Two of these ears straddle the rod of each linear actuator and pass its push to a steel cross tube that raises a mower deck. They are welded to the tube.

Datum: the lift lever's pivot axis, with y rearward and z up, deck 21 mm below its highest position.
- Rod pin: 10 mm, at y 8, z 64.
- Cross tube: 22 mm outside, at y −18, z 109.
- Rod: 20 mm diameter; the ears stand 21 mm apart.
- Actuator cap: 34 mm diameter, front edge rounded to 3 mm. At full retraction its end comes within 18.6 mm of the pin's centre, with the rod at 78° to the line from pin to tube. The ears must not touch it.

The actuator can push 2,200 N, so 1,100 N per ear. Wet grass and dust. Make 2,000 a year.

Clearance to the actuator's cap sets the small end. A radius of 12 mm round the pin leaves about 2 mm at full retraction. The ear then widens to a radius of 18 mm round the tube, where the bending is greatest.

The pin and tube centres are 52 mm apart. Even if the push acted square to that line, the moment at the tube's edge would be 1,100 N × 41 mm = 45 N·m. The ear is about 33 mm wide there and 6 mm thick, which gives some 40 MPa. S235 is ample and welds well.

The outline is flat, so the laser cuts it with both holes. The pin's hole is 10.3 mm and the tube's 22.3 mm. That play lets the ears slide along the tube and line up on a pin before they are welded.

The part in CadQuery (millimetres):

```python
"""Actuator ear, drawn flat from the lift lever's pivot axis: x is rearward, y is up and z runs along the axis."""

import math
import cadquery as cq

PLATE_T = 6
TUBE_AT = (-18, 109)
ROD_PIN = (8, 64)
EYE_R = 17
PIN_D = 10
TUBE_D = 22
EAR_R = 12


def on_circle(centre, r, angle):
    return (centre[0] + r * math.cos(angle), centre[1] + r * math.sin(angle))


tube_r = EYE_R + 1
along = math.atan2(TUBE_AT[1] - ROD_PIN[1], TUBE_AT[0] - ROD_PIN[0])
spread = math.acos((EAR_R - tube_r) / math.dist(ROD_PIN, TUBE_AT))

ear = (
    cq.Workplane("XY")
    .moveTo(*on_circle(ROD_PIN, EAR_R, along - spread))
    .lineTo(*on_circle(TUBE_AT, tube_r, along - spread))
    .threePointArc(on_circle(TUBE_AT, tube_r, along), on_circle(TUBE_AT, tube_r, along + spread))
    .lineTo(*on_circle(ROD_PIN, EAR_R, along + spread))
    .threePointArc(on_circle(ROD_PIN, EAR_R, along + math.pi), on_circle(ROD_PIN, EAR_R, along - spread))
    .close()
    .moveTo(*ROD_PIN)
    .circle((PIN_D + 0.3) / 2)
    .moveTo(*TUBE_AT)
    .circle((TUBE_D + 0.3) / 2)
    .extrude(PLATE_T / 2, both=True)
)

result = ear
```
